A servo reads its output angle with a potentiometer under the output gear. Design the piece that couples the two. Lost motion here becomes steering error, yet the axes can be 0.1 mm apart in any direction, and the potentiometer should not be forced sideways.

On the gear's axis, from the pocket's mouth upward: the pocket is 4.3 × 3.8 mm with R0.6 corners, and 2.3 mm deep. The shaft comes up from below, 2.5 mm in diameter with two flats 1.6 mm apart, over the pocket's full depth. The gear swings 95 degrees each way. The piece goes into the gear first, pushed by hand, and is greased. 20,000 a year.

Offset axes without lost motion call for a cross-slide. The key slides along the pocket's 3.8 mm direction, and the shaft slides at right angles to that, along a slot in the key.

Both pairs of driving flats are made to grip. The key is 4.36 mm across in the 4.3 mm pocket, and its slot is 1.52 mm on the 1.6 mm shaft. In the sliding directions there is room instead: the slot is 2.7 mm long for the 2.5 mm shaft, and the key is 3.26 mm wide, about 3.34 once the shaft spreads it.

Unfilled PA6 gives way under this grip and slides well when greased. It is injection moulded, with the slot formed by a flatted core pin. The gate lies on a flat of one non-driving side, so its stub cannot touch the pocket. Chamfers of 0.3 mm lead the key into the gear and the shaft into the slot.

The model, in CadQuery:

```python
"""Potentiometer key. A cross-slide coupling: its flats slide one way in the output gear, and the shaft's flats the other way in its slot.
Both pairs grip, so the potentiometer follows without play; greased, they slide at about 10 N. The shaft spreads the key to its full width."""

import cadquery as cq

LEAD_IN = 0.3
POT_SHAFT_D = 2.5
POT_SHAFT_FLATS = 1.6
KEY_FLATS, KEY_WIDTH, KEY_CORNER_R, KEY_LENGTH, KEY_GATE_FLAT = 4.3, 3.6, 0.6, 2.3, 0.3
KEY_FLOAT, KEY_GRIP, KEY_SLOT_GRIP = 0.1, 0.06, 0.08  # each way, across the outer flats, and across the slot, which the outer grip opens a little


def flatted(d, flats, length):
    bar = cq.Workplane("XY").box(d + 1, flats, length, centered=(True, True, False))
    return cq.Workplane("XY").circle(d / 2).extrude(length).intersect(bar)


key = (
    cq.Workplane("XY")
    .box(KEY_FLATS + KEY_GRIP, KEY_WIDTH - KEY_SLOT_GRIP, KEY_LENGTH, centered=(True, True, False))
    .edges("|Z")
    .fillet(KEY_CORNER_R)
    .faces(">Z")
    .edges()
    .chamfer(LEAD_IN)
)

slot_d = POT_SHAFT_D + 2 * KEY_FLOAT
slot_flats = POT_SHAFT_FLATS - KEY_SLOT_GRIP
key = key.cut(flatted(slot_d, slot_flats, KEY_LENGTH))
slot_mouth = cq.selectors.BoxSelector(
    (-slot_d / 2 - 0.1, -slot_flats / 2 - 0.1, -0.1),
    (slot_d / 2 + 0.1, slot_flats / 2 + 0.1, 0.1),
)
key = key.faces("<Z").edges(slot_mouth).chamfer(LEAD_IN)

# a flat keeps the gate's stub off the pocket's wall, so that the key floats
key = key.cut(
    cq.Workplane("XY", origin=(0, KEY_WIDTH / 2 - KEY_GATE_FLAT, 0))
    .box(2 * KEY_FLATS, 1, KEY_LENGTH, centered=(True, False, False))
)

result = key
```
